We need the turning pin of a lamp's swing arm, 3,000 a year, for dry rooms. It turns by hand, 40° each way, in a fixed greased brass barrel. Datum: the barrel's top face on the upright axis, z up.

- Barrel: 15.5 mm across at the top, bore 11.5 mm, lower end at z = −37.
- A fixed 3.5 mm screw point enters the bore at z = −20 and stops 4.7 mm from the axis.
- Stop key: 3 x 3 x 12 mm, upright, centred at z = −29.5. It turns with the pin, and its outer face is 6.9 mm from the axis.
- Below the barrel: a 1.5 mm washer that must turn with the pin, a spring of 9.2 mm inner diameter and 13.5 mm fitted length, and a 3 mm nut, M9 x 0.75. The spring presses with 325 N.
- Arm: 10.2 mm tube, coaxial, its end at z = 2, brazed in.
- Three wires in a 5.5 mm sleeve run through the centre.

Proof load: 10.4 N·m of tipping from the arm.

The wires hollow the pin out, so strength decides the material. A 5 mm wide groove, 8.4 mm in diameter, clears the screw point by 0.5 mm. With the 6 mm wire bore it is the weakest place in the journal: even the full 10.4 N·m over 43 mm³ gives about 240 MPa, which C45 steel carries.

The pin is turned and drilled from both ends. Its 15.5 mm head matches the barrel and rests on it. A 10.3 mm socket, 10 mm deep, takes the arm with a narrow brazing gap. The journal is 11.45 mm, for 0.05 mm of running play. It ends at z = −36.5, half a millimetre inside the barrel, so the washer bears on the barrel and not on the pin's shoulder.

Keyway and tail flat are milled in one plane, 3.9 mm from the axis, which leaves 0.9 mm over the bore. The flat drives the washer, so that spring and nut are not dragged round. Both wire openings are eased: the lower one is countersunk, the upper one ends in the drill's cone.

CAD program (CadQuery, mm):

```python
"""Spindle. The underside of its head is at z = 0; keyway and flat face +x, as the arm does."""

from math import radians, tan
import cadquery as cq

TAIL_THREAD = 9
DRILL_POINT = 140
LOCK_DROP = 7
SWIVEL_D, BARREL_H, HEAD_H, EDGE = 15.5, 13, 12, 0.3
BEARING_D = 11.5
RUNNING_FIT = 0.05
JOURNAL_L = 36.5
TAIL_L = 22
WIRE_BORE = 6
GROOVE_D, GROOVE_W = 8.4, 5  # clears the dog point
KEY_W = 3
KEY_L = 12
KEYWAY_DEPTH = 1.8
KEY_DROP = 29.5
BRAZE_BORE = 10.3
HEAD_LAP = 10
KEYWAY_FLOOR = (BEARING_D - RUNNING_FIT) / 2 - KEYWAY_DEPTH  # the tail's flat lies in the same plane
TUBE_LEAD_IN = 0.5


def point_length(d):
    return d / 2 / tan(radians(DRILL_POINT / 2))


def turned(*outline):
    """A solid about Z from its half section (radius, height)."""
    return cq.Workplane("XZ").polyline(outline).close().revolve(360, (0, 0, 0), (0, 1, 0))


journal, tail, end = (BEARING_D - RUNNING_FIT) / 2, TAIL_THREAD / 2, -JOURNAL_L - TAIL_L

shaft = turned(
    (0, end),
    (tail - TUBE_LEAD_IN, end),
    (tail, end + TUBE_LEAD_IN),
    (tail, -JOURNAL_L),
    (journal - EDGE, -JOURNAL_L),
    (journal, EDGE - JOURNAL_L),
    (journal, 0),
    (0, 0),
)
head = cq.Workplane("XY").circle(SWIVEL_D / 2).extrude(HEAD_H).edges("%CIRCLE").chamfer(EDGE)
groove = (
    cq.Workplane("XY", origin=(0, 0, -BARREL_H - LOCK_DROP - GROOVE_W / 2))
    .circle(SWIVEL_D / 2)
    .circle(GROOVE_D / 2)
    .extrude(GROOVE_W)
)
braze_bore = turned(
    (0, HEAD_H),
    (BRAZE_BORE / 2, HEAD_H),
    (BRAZE_BORE / 2, HEAD_H - HEAD_LAP),
    (0, HEAD_H - HEAD_LAP - point_length(BRAZE_BORE)),
)
keyway = (
    cq.Workplane("YZ", origin=(KEYWAY_FLOOR, 0, -KEY_DROP))
    .slot2D(KEY_L, KEY_W, 90)
    .extrude(KEY_W)
)
# the flat drives the thrust washer, so spring and nut carry no torque
flat = (
    cq.Workplane("YZ", origin=(KEYWAY_FLOOR, 0, end + TAIL_L / 2))
    .rect(TAIL_THREAD, TAIL_L)
    .extrude(KEY_W)
)

result = (
    shaft.union(head)
    .cut(groove)
    .faces("<Z")
    .workplane(origin=(0, 0, 0))
    .cskHole(WIRE_BORE, WIRE_BORE + 2 * EDGE, 90)
    .cut(braze_bore)
    .cut(keyway)
    .cut(flat)
)
```
